Inside a zinc clamp on the top edge of a glass panel, an M4 set screw pushes towards the glass with 625 N. Something must stand between its point and the 1 mm PVC pad on the glass, which measures 24 × 17 mm, so that the screw doesn't dig in. The screw ends in a dog point 2.5 mm in diameter and 1 mm long. There are 2 mm between the pad and the clamp's cheek. The fitter may ease the screw by a turn, 0.7 mm, and the piece should stay where it is. It is hidden and damp; one is used in each of 20,000 sets a year.

A flat plate as large as the pad brings the average pressure down to 625 / (24 × 17) = 1.5 MPa. I make it 1.5 mm thick, which leaves 0.5 mm of the gap for sliding it in.

A single 2.8 mm hole in its middle takes the dog point. The screw then pushes with its shoulder, and the 1 mm dog ends 0.5 mm short of the pad. Eased by one turn, it is still 0.3 mm deep in the hole, so the plate hangs on the screw and needs no other fixing.

Stainless 304 strip stands the damp. The plate is pierced and blanked in a press, with 1 mm corner radii, and tumbled to take the burr off the side that lies on the plastic.

The model, in FreeCAD:

```python
"""Clamp plate."""

import FreeCAD as App
import Part
from FreeCAD import Vector

CLAMP_PAD_W = 24
CLAMP_PAD_H = 17
CLAMP_PLATE_T = 1.5
M4 = 4
M6 = 6
DOG_D = {M4: 2.5, M6: 4}
DOG_PLAY = 0.3
length = CLAMP_PAD_W
width = CLAMP_PAD_H
thickness = CLAMP_PLATE_T
holes = [0]
hole_d = DOG_D[M4] + DOG_PLAY

plate = Part.makeBox(length, width, thickness, Vector(-length / 2, -width / 2, 0))
corners = [
    e for e in plate.Edges
    if abs(e.Vertexes[0].Z - e.Vertexes[-1].Z) > thickness / 2
]
plate = plate.makeFillet(max(1, thickness / 2), corners)

for x in holes:
    plate = plate.cut(Part.makeCylinder(hole_d / 2, thickness + 2, Vector(x, 0, -1)))

result = plate
Part.show(result)
```
